The front of our timer motor lies flat against the host's panel, and nothing but the shaft may stand out of it. Design that front member.

Places are from the shaft's axis, seen from the front. The host's two M3 screws come through the panel at 17 mm radius, 60 and 240°, with no access behind for nuts. The shaft's flanged bush, 8 mm outside and 1.5 mm long under its flange, enters from behind. Three posts with 3 mm tenons stand at 26.5 mm radius, at 2, 122 and 242°. A switch hangs behind on two M2 countersunk screws with 3.8 mm heads, at x 12.0, y -14.2 and x 4.6, y -20.0 mm. It must adjust by 0.6 mm each way along the -52° direction.

It carries the whole unit, 265 g, and a torque of up to 0.25 N m. Room is 65 mm across. Heated rooms; 20,000 a year.

Everything here is a hole in a flat face, so it is a blanked plate of DC01, zinc plated, 59 mm across. That leaves 1.45 mm outside the posts' holes.

Thickness is settled by what must be sunk in it. At 1.6 mm the bush ends 0.1 mm below the face, and M3 gets 3.2 turns of thread. That is plenty, as 0.25 N m puts only 250 / 34 = 7.4 N sideways on each screw.

The post holes are 3.1 mm, countersunk to 4.2 mm in front, so the tenons can be staked flush. The switch screws get slots 2.6 mm wide with 1.2 mm between end centres, turned to -52°. Their countersink follows the slot, so the heads stay below the face at any setting.

The bush's seat is reamed in the jig that drills and taps the plate, and is chamfered behind, where the bush enters. The rim also has a notch at 29°, about 20 mm wide at its mouth and 13 mm at its floor.

CAD program (OpenSCAD, mm):

```openscad
// Front plate. It lies flat on the host's panel: only the shaft stands out of its face.

$fn = 96;
eps = 0.01;

MOUTH = 0.3;  // chamfer of reamed seats
PLATE_D = 59;
PLATE_T = 1.6;
POST_R = 26.5;
POST_ANGLES = [2, 122, 242];
TENON_D = 3;
TENON_HEAD_D = 4.2;
NOTCH_ANGLE = 29;
NOTCH_FLOOR = [22, 6.5];
NOTCH_MOUTH = [30, 11.5];
PLATE_CORNER = 0.8;
MOUNT_R = 17;
MOUNT_ANGLES = [60, 240];
OUTPUT_BUSH = [5, 8, 1.5, 11, 1.5];  // it ends inside the plate
DRUM_D = 21;
SWITCH_ANGLE = -52;
SWITCH_OFFSET = -4;
SWITCH_HOLE_PITCH = 9.5;
SWITCH_TRIP = 8.4;
PAST_TRIP = 0.3;  // on the cam's round
SWITCH_HOLE_R = DRUM_D / 2 + SWITCH_TRIP - PAST_TRIP;
SWITCH_HOLES = [for (side = [1, -1]) [SWITCH_HOLE_R, SWITCH_OFFSET + side * SWITCH_HOLE_PITCH / 2]];
// countersunk slots, each way along the plunger
SWITCH_SETTING = 0.6;
SWITCH_SLOT_W = 2.6;
SWITCH_SINK = 4.7;

TENON_HOLE = TENON_D + 0.1;
sink = (SWITCH_SINK - SWITCH_SLOT_W) / 2;


module front_plate_outline() {
    // rounds the notch's corners, at its floor and at its mouth
    offset(r = PLATE_CORNER) offset(r = -2 * PLATE_CORNER) offset(delta = PLATE_CORNER)
        difference() {
            circle(d = PLATE_D, $fn = 360);
            rotate(NOTCH_ANGLE)
                polygon([
                    NOTCH_FLOOR,
                    [NOTCH_FLOOR[0], -NOTCH_FLOOR[1]],
                    [NOTCH_MOUTH[0], -NOTCH_MOUTH[1]],
                    NOTCH_MOUTH
                ]);
        }
}


module through_hole(diameter) {
    translate([0, 0, -eps])
        cylinder(d = diameter, h = PLATE_T + 2 * eps);
}


// Reamed hole through the plate, chamfered on its back, where the part enters.
module seat(diameter, mouth = MOUTH) {
    through_hole(diameter);
    translate([0, 0, -eps])
        cylinder(r1 = diameter / 2 + mouth + eps, r2 = diameter / 2, h = mouth + eps);
}


// 90 degree countersink in the plate's front, as deep as it widens the hole.
module countersink(diameter, depth) {
    translate([0, 0, PLATE_T - depth])
        cylinder(r1 = diameter / 2, r2 = diameter / 2 + depth + eps, h = depth + eps);
}


module switch_slot() {
    hull()
        for (x = [-SWITCH_SETTING, SWITCH_SETTING])
            translate([x, 0, 0]) through_hole(SWITCH_SLOT_W);
    hull()
        for (x = [-SWITCH_SETTING, SWITCH_SETTING])
            translate([x, 0, 0]) countersink(SWITCH_SLOT_W, sink);
}


difference() {
    linear_extrude(PLATE_T) front_plate_outline();

    seat(OUTPUT_BUSH[1]);

    for (a = POST_ANGLES)
        rotate(a) translate([POST_R, 0, 0]) {
            through_hole(TENON_HOLE);
            countersink(TENON_HOLE, (TENON_HEAD_D - TENON_HOLE) / 2);
        }

    for (a = MOUNT_ANGLES)
        rotate(a) translate([MOUNT_R, 0, 0])
            through_hole(3);  // M3, for the host's screws through its panel

    rotate(SWITCH_ANGLE)
        for (hole = SWITCH_HOLES)
            translate(hole) switch_slot();
}
```
